Background: a round quartz window closes a port in a vessel for alcohol and liquid CO2. A hard ring beneath takes its thrust. What is missing is the seal round the window, which should also keep the window from falling out when the port faces down.

Requirements, heights measured from the port's floor:
- Port bore 27 H7, 14.5 mm deep. A groove 27.8 mm in diameter runs from 8.5 to 10.5 mm. From 12.5 mm up, the bore widens to 28 mm at the mouth.
- Hard ring: from 0 to 1.5 mm, 26.9 mm outside.
- Window: 24 mm in diameter, from 1.5 to 13.5 mm, edges chamfered 0.5 mm. It is pushed in last, from the mouth.
- Nothing may stand out of the port.
- Up to 107 bar from the mouth's side, 180 bar in test, let off again in every run.
- -10 to 50 °C. The seal must stay in place when it shrinks in the cold.
- 80 a year, two to a machine.

Rubber takes up CO2 under pressure and can blister when the pressure is let off, so I use PTFE, which also stands the alcohols. It creeps under load, but here the hard ring bears the window and the sleeve only has to seal.

The sleeve is 27.1 mm outside and 23.9 mm inside. Its 1.6 mm wall goes into a 1.5 mm gap and is squeezed by 0.1 mm. It reaches from the ring to the mouth, 13 mm.

PTFE shrinks more than steel, so friction alone would not hold it in the cold. A barb 0.25 mm high, with its crest at 10 mm, snaps into the port's groove, and the window behind it keeps it spread. Above the window the bore closes to 23.4 mm, a lip that holds the window in. The widened mouth lets the lip give way as the window is pushed through.

The lower outer edge has a 0.6 mm chamfer to start it in the bore. Barb, lip and sealing faces are turned in one chucking, which keeps them concentric.

The part in CadQuery (millimetres):

```python
"""Window gasket. Seals round the window and bears none of its thrust."""

import cadquery as cq

WINDOW_PORT = 27
WINDOW_D = 24
WINDOW_T = 12
WINDOW_SEAT = 1.5
WINDOW_EDGE = 0.5
GASKET_PRESS, GASKET_EDGE = 0.1, 0.6
GASKET_LIP, GASKET_BEAD, BEAD_RAMP = 1, 0.25, 0.7  # the lip closes over the window's edge and keeps it in
WINDOW_DEPTH = WINDOW_SEAT + WINDOW_T + GASKET_LIP
GASKET_BARB, GASKET_BARB_Z = 0.25, (8.6, 10, 10.4)  # keeps the gasket in its port when the cold shrinks it; foot, crest and back

r, (foot, crest, back) = (WINDOW_PORT + GASKET_PRESS) / 2, GASKET_BARB_Z
seat, edge = (WINDOW_D - GASKET_PRESS) / 2, WINDOW_SEAT + WINDOW_T - WINDOW_EDGE

result = (
    cq.Workplane("XZ")
    .polyline([
        (seat, WINDOW_SEAT),
        (r - GASKET_EDGE, WINDOW_SEAT),
        (r, WINDOW_SEAT + GASKET_EDGE),
        (r, foot),
        (r + GASKET_BARB, crest),
        (r + GASKET_BARB, back),
        (r, back),
        (r, WINDOW_DEPTH),
        (seat - GASKET_BEAD, WINDOW_DEPTH),
        (seat - GASKET_BEAD, edge + BEAD_RAMP),
        (seat, edge),
    ])
    .close()
    .revolve(360, (0, 0, 0), (0, 1, 0))
)
```
